An incubated flask shaker has its drive under the chamber floor, reached through a 320 x 270 mm hatch with 2 mm corner radii. A raised rim has to keep broken-flask spills out of that hatch. It comes as two equal halves, and you're designing the half: 800 a year.

Measure from the hatch's centre and the floor's top face. The floor is 1.52 mm steel sheet, part of a pan that is powder-coated once complete. Three litres spread over 0.48 m² of it. The rim mustn't narrow the opening, as the belt and a 254 mm pulley pass through. A flat cover rests on the rim, and its lips leave 328 x 278 mm inside. Four steel tabs, 4.76 thick, sit flush with the rim's top against the inside of the 270 mm sides, 80 to 120 mm either side of the centre line. Headroom for the cover limits the rim to 26 mm high. Detergent and 70% ethanol are wiped over everything.

Three litres on 0.48 m² stand 3,000,000 / 480,000 = 6.3 mm deep. At 15 mm high, the rim leaves almost 9 mm for sloshing and stays well under the 26 mm limit.

Each half is a U of 1.52 mm DC01 sheet, laser-cut as a plain strip and bent twice. It is the floor's own thickness and a steel that welds to it, so one tight seam can run round the foot and the pan's powder coat covers both. A closed frame would be awkward to fold. Two U shapes fold easily, and their joints fall in the middle of the 320 mm sides, away from the corners and the tabs.

The inside faces stand exactly on the hatch's edge, with the same 2 mm corner radius, so nothing narrows the opening. Outside, the pair measures 323 x 273 mm, which leaves 2.5 mm to the cover's lips all round.

The model, in FreeCAD:

```python
"""Hatch rim."""

import FreeCAD as App
import Part
from FreeCAD import Vector

THIN = 1.52
THIN_R = 2
HATCH = (320, 270)
HATCH_H = 15


def slab(x, y, r):
    """Block from x = 0 to x and from -y to y, with its two upright edges at x rounded."""
    block = Part.makeBox(x, 2 * y, HATCH_H, Vector(0, -y, 0))
    corners = [e for e in block.Edges if e.BoundBox.ZLength > HATCH_H / 2 and e.CenterOfMass.x > x / 2]
    return block.makeFillet(r, corners)


x, y = (size / 2 for size in HATCH)

result = slab(x + THIN, y + THIN, THIN_R + THIN).cut(slab(x, y, THIN_R))
Part.show(result)
```
